- Closes the open end of a 46 mm metal knob on a kitchen machine, and is the face the cook sees.
- The knob's mouth has a seat 43 mm in diameter and 4 mm deep, with a 0.4 mm lead-in and a narrow shoulder at its bottom.
- On the axis, a 4 mm threaded stud stands 2 mm out of the mouth, with a nut reaching 1 mm out. The lid must not touch them.
- It must stay on when the knob is pulled with about 15 N, and leave no edge that catches fingers or flour.
- It goes on last, by hand press, once the nut is set.
- 100,000 a year.

A shallow drawn cup does this without a fastener. It is 0.5 mm DC01 steel, blanked, drawn, trimmed and chromed.

The skirt is 43.1 mm across, 0.1 mm over the seat, and thin enough to give as it is pressed in. It is 4 mm deep, so its edge lands on the shoulder and the cap always sits at the same height.

The stud sets the dome: 3.2 mm high outside and 2.7 mm inside, it clears the stud by 0.7 mm. The slight curve also stiffens the thin face against a thumb. A 2 mm radius joins dome and skirt, which suits drawing and leaves no sharp rim.

The cap has no notch for prising it off. That keeps the face clean, but makes it awkward to reach the nut again.

The part in CadQuery (millimetres):

```python
"""Knob cap."""

import cadquery as cq

COVER_T = 0.5
KNOB_L = 18.5
CAP_D, CAP_DOME, CAP_R = 43, 3.2, 2
CAP_SEAT, CAP_PRESS = 4, 0.1


def cap_form(inset, skirt=CAP_SEAT):
    """What the knob's cap encloses; z = 0 is the knob's mouth."""
    r = (CAP_D + CAP_PRESS) / 2
    sphere = (r ** 2 + (CAP_DOME - 1) ** 2) / (2 * (CAP_DOME - 1))
    dome = cq.Workplane("XY", origin=(0, 0, CAP_DOME - sphere)).sphere(sphere - inset)
    return (
        cq.Workplane("XY", origin=(0, 0, -skirt))
        .circle(r - inset)
        .extrude(skirt + KNOB_L)
        .intersect(dome)
        .faces("%CYLINDER")
        .edges(">Z")
        .fillet(CAP_R - inset)
    )


result = cap_form(0).cut(cap_form(COVER_T))
```
